- Keeps rain and knocks off the top of a relay radio that stands upright on a drone's roof.
- The radio's case is 52 x 24 mm in plan, with upright corners of 3 mm radius, and 77 mm high.
- On one broad side a screwed flange stands out by 1 mm. It ends 24 mm below the case's top and must stay reachable.
- The radio gives off 8 W through its metal case, so most of the case has to stay bare.
- It must not screen radio waves.
- Load: air flow and handling only. Sun, rain, vibration from the rotors.
- 30 a year.

Radio waves rule out metal, and thirty a year rule out a mould. Sintered PA12 does both jobs, and its black powder needs no paint.

The cap is a plain box, open below. Inside it measures 52.5 x 24.5 mm, so the case has 0.25 mm on each side: enough for the scatter of sintering, and a fair gap for the adhesive that holds it. No screw then has to pierce the radio.

Top and skirt are 2 mm thick, stiff enough for a hand's grip. The skirt reaches 22 mm down. It ends 2 mm above the flange, so the radio can still be opened, and leaves 55 mm of the case's height uncovered.

Outer corners have a radius of 5 mm, and the top edge is rounded by 1.8 mm, so that water runs off and nothing catches.

The model, in build123d:

```python
"""Radio cap."""

from build123d import *

PLAY = 0.5  # wherever a sintered piece takes another in
WALL = 2
RADIO_SIZE = (52, 24, 77)
RADIO_CAP_H = 24

length, width = (size + PLAY for size in RADIO_SIZE[:2])
with BuildPart() as part:
    with BuildSketch():
        RectangleRounded(length + 2 * WALL, width + 2 * WALL, 5)
    extrude(amount=WALL)
    fillet(part.edges().group_by(Axis.Z)[-1], 1.8)
    with BuildSketch():
        RectangleRounded(length + 2 * WALL, width + 2 * WALL, 5)
        RectangleRounded(length, width, 3, mode=Mode.SUBTRACT)
    extrude(amount=WALL - RADIO_CAP_H)

result = part.part
```
